The lower half of the case of a 1U server power supply carries the circuit board, both end panels and the cover. Datum: x from the rear face, y from the centre, z from the underside.

- End panels: outer faces at x = 0 and 195, 72.4 over their flanges; M3 threads at x = 7 and 188, z = 11, both sides.
- Cover: skirts 74.4 apart inside, roof underside at z = 40. Its M3 screws pass through to the panels at x = 7 and 188, z = 33.5.
- Board spacers, M3 threads: (37, ±29) and (174.5, ±24.5).
- Fan underside at z = 1.0.
- Rear panel's tongue: 21 wide, 0.8 thick, centred on y = -22, lower edge at z = 0.1; it pushes inward with 60 N.
- Earth screw M4 at x = 25, z = 12, on the -y side.
- Chassis floor screws M3 at (199, ±28); room to x = 208.
- A hot sink behind the -y wall, x = 124 to 179, wants air; no 12 mm finger may enter.
- Screw heads (M3: 5 across, M4: 6 across, both 0.7 high) must lie flush.
- 50,000 a year.

The panels and cover leave 1.0 mm a side for the wall, and the fan leaves 1.0 mm for the floor. Galvanised steel of 0.8 fits both, with 0.1 play on each face of the wall, and its bare zinc serves the earth joint. One channel from a progressive die does the job, with 1 mm inside bends and walls up to z = 39.

The tongue slides into a notch 22 wide and 0.8 deep. It bears on 21 × 0.7 mm of floor edge, so 60 N gives 4 MPa.

The floor runs on as a lip to x = 205 for the chassis screws, with 1 mm reliefs where the side bends end. Countersinks 0.45 deep take the undercut heads flush without cutting the sheet to a knife edge. The cover's screws get plain 3.4 mm holes, so they pull cover, wall and panel together.

Fifty 3 mm square holes at 4 mm pitch let air in beside the hot sink and keep fingers out.

The part in CadQuery (millimetres):

```python
"""Base."""

import cadquery as cq

LENGTH, WIDTH, HEIGHT = 195, 76, 40.8
SHEET, BEND_R, RELIEF, CORNER_R = 0.8, 1, 1, 0.5  # gauge and bend radius
ROUND = SHEET + BEND_R
FIT = 0.1  # play a side between cover, base and end panels, which the screws draw shut
BASE_HALF = WIDTH / 2 - SHEET - FIT
INSIDE_HALF = BASE_HALF - SHEET
WALL_TOP = HEIGHT - ROUND
LIP, LIP_R = 10, 2
LIP_HOLES = [(LENGTH + 4, y) for y in (-28, 28)]  # M3 screws into the chassis
M3 = 3
M4 = 4
M3_CLEAR = 3.4
HEAD_RIM = 1
SEAT_H = 0.45
SEAT_ANGLE = 90
SINK_SCREW_X, SINK_Y = (129, 174.5), 24.5
SIDE_INSET, LOW_Z, HIGH_Z = 7, 11, 33.5
SIDE_X = (SIDE_INSET, LENGTH - SIDE_INSET)
VENT, VENT_PITCH, VENT_R = 3, 4, 0.6
SIDE_VENTS = [(LENGTH - 26.5 - i * VENT_PITCH, LOW_Z + j * VENT_PITCH) for i in range(10) for j in range(5)]
INLET_Y = -22
TONGUE_W = 21  # under the inlet, it passes the push of the cord into a notch in the floor; the chassis wall takes the pull
NOTCH_W = TONGUE_W + 2 * CORNER_R
EARTH_X = 25
EARTH_Z = 12
POSTS = [(x, side * y) for x, y in ((37, 29), (SINK_SCREW_X[1], SINK_Y)) for side in (-1, 1)]

# Outer faces, each facing outward
FLOOR = cq.Workplane("YX")  # local x is y, local y is x
LEFT = cq.Workplane("XZ", origin=(0, -BASE_HALF, 0))
RIGHT = cq.Workplane("ZX", origin=(0, BASE_HALF, 0))  # local x is z, local y is x


def seat_sizes(d):
    """Hole and mouth of the countersink for a screw of diameter d."""
    return d + 2 * (HEAD_RIM - SEAT_H), d + 2 * HEAD_RIM


def block(length, width, height):
    """Box from x = 0 and z = 0, centred on y."""
    return cq.Workplane("XY").box(length, width, height, centered=(False, True, False))


# Folded sheet
inside = block(LENGTH, 2 * INSIDE_HALF, WALL_TOP).edges("|X and <Z").fillet(BEND_R)
base = (
    block(LENGTH, 2 * BASE_HALF, WALL_TOP)
    .edges("|X and <Z")
    .fillet(ROUND)
    .cut(inside.translate((0, 0, SHEET)))
)

# Lip, relieved at the bends
lip = block(LIP - RELIEF, 2 * BASE_HALF, SHEET).edges("|Z and >X").fillet(LIP_R)
neck = block(RELIEF, 2 * (BASE_HALF - ROUND - RELIEF), SHEET)
base = base.union(neck.translate((LENGTH, 0, 0))).union(lip.translate((LENGTH + RELIEF, 0, 0)))

# Notch for the tongue
notch = cq.Sketch().rect(2 * SHEET, NOTCH_W).vertices().fillet(CORNER_R)
base = (
    base.copyWorkplane(cq.Workplane("XY", origin=(0, INLET_Y, 0)))
    .placeSketch(notch)
    .cutBlind(SHEET)
)

# Screw holes and countersinks
base = (
    base.copyWorkplane(cq.Workplane("XY", origin=(0, 0, SHEET)))
    .pushPoints(LIP_HOLES)
    .hole(M3_CLEAR)
    .copyWorkplane(FLOOR)
    .pushPoints([(y, x) for x, y in POSTS])
    .cskHole(*seat_sizes(M3), SEAT_ANGLE, depth=SHEET)
    .copyWorkplane(LEFT)
    .pushPoints([(x, LOW_Z) for x in SIDE_X])
    .cskHole(*seat_sizes(M3), SEAT_ANGLE, depth=SHEET)
    .copyWorkplane(RIGHT)
    .pushPoints([(LOW_Z, x) for x in SIDE_X])
    .cskHole(*seat_sizes(M3), SEAT_ANGLE, depth=SHEET)
    .copyWorkplane(LEFT)
    .pushPoints([(EARTH_X, EARTH_Z)])
    .cskHole(*seat_sizes(M4), SEAT_ANGLE, depth=SHEET)
    .copyWorkplane(RIGHT)
    .pushPoints([(HIGH_Z, x) for x in SIDE_X])
    .hole(M3_CLEAR)
)

# Side vents
vent = cq.Sketch().rect(VENT, VENT).vertices().fillet(VENT_R)
base = base.copyWorkplane(LEFT).pushPoints(SIDE_VENTS).placeSketch(vent).cutBlind(-SHEET)

result = base
```
